- Fixed to a drawer's tray, it lets a rising hook hold the drawer shut. Five in each cabinet, 10,000 a year.
- Datum: the underside of the tray's floor (0.76 mm sheet) and the outer face of its rear wall. The deep drawer's tray also has a lip outside that wall, 0.76 mm thick.
- The hook is 3 mm wide and stands from 3.1 to 11.1 mm behind the rear wall. Lowered, its tip is 5.9 mm below the datum. Raised, it has its full section up to 2.2 mm above the datum, then tapers by 4 mm on its rear side. The front of its tip is rounded to 1.5 mm.
- The drawer may stand 3 mm too deep or 2.5 mm too far out when the hook rises.
- The hook's carrier strip is 22.1 mm behind the wall. Two guide lips, 53 mm apart, come to 20.4 mm.
- Pull on the locked drawer: 222 N.
- Painted together with the tray.

A flat tongue welded under the floor keeps the pull almost in the floor's own plane, so nothing is levered open. A folded hook on the rear wall would bend that thin wall.

The tongue is 1.9 mm DC01, 46 by 48 mm. It laps 29 mm under the floor for welding and stands out 18.6 mm. Its eye, 12 by 14 mm, leaves 3.5 mm in front of the hook and 2.5 mm behind it. The rear wall comes closer than the eye's front edge, but its 3.1 mm still covers a drawer that is too deep. The deep drawer's lip leaves only 2.3 mm; there the hook's rounded tip pushes the drawer out by the last 0.7 mm. At 46 mm wide, it passes between the guide lips when the drawer goes in too far.

The 5 mm bar behind the eye takes the pull. As a simple beam over 12 mm it sees 222 × 12 / 4 over 7.9 mm³, or 84 MPa.

With 10,000 a year of one flat shape, a compound die earns its cost: it punches the eye and blanks the outline in one stroke.

The model, in FreeCAD:

```python
"""Catch. A tongue under the drawer's floor. A hook rises through its eye, and a pull stays in the floor's plane.

Y runs rearward from the eye's rear edge, 13.6 mm behind the tray's rear wall.
Z runs up from the tongue's underside, 1.9 mm below the underside of the tray's floor.
"""

import FreeCAD as App
import Part
from FreeCAD import Vector

HEAVY_T = 1.9
CATCH_W = 46
CATCH_L = 48
CATCH_END = 5
CATCH_CORNER = 2
EYE_W = 12
EYE_L = 14
EYE_CORNER = 1


def upright_edges(shape):
    return [e for e in shape.Edges if e.BoundBox.ZLength > HEAVY_T / 2]


eye = Part.makeBox(EYE_W, EYE_L, HEAVY_T, Vector(-EYE_W / 2, -EYE_L, 0))
eye = eye.makeFillet(EYE_CORNER, upright_edges(eye))

catch = Part.makeBox(CATCH_W, CATCH_L, HEAVY_T, Vector(-CATCH_W / 2, CATCH_END - CATCH_L, 0))
catch = catch.makeFillet(CATCH_CORNER, upright_edges(catch))
catch = catch.cut(eye)

result = catch
Part.show(result)
```
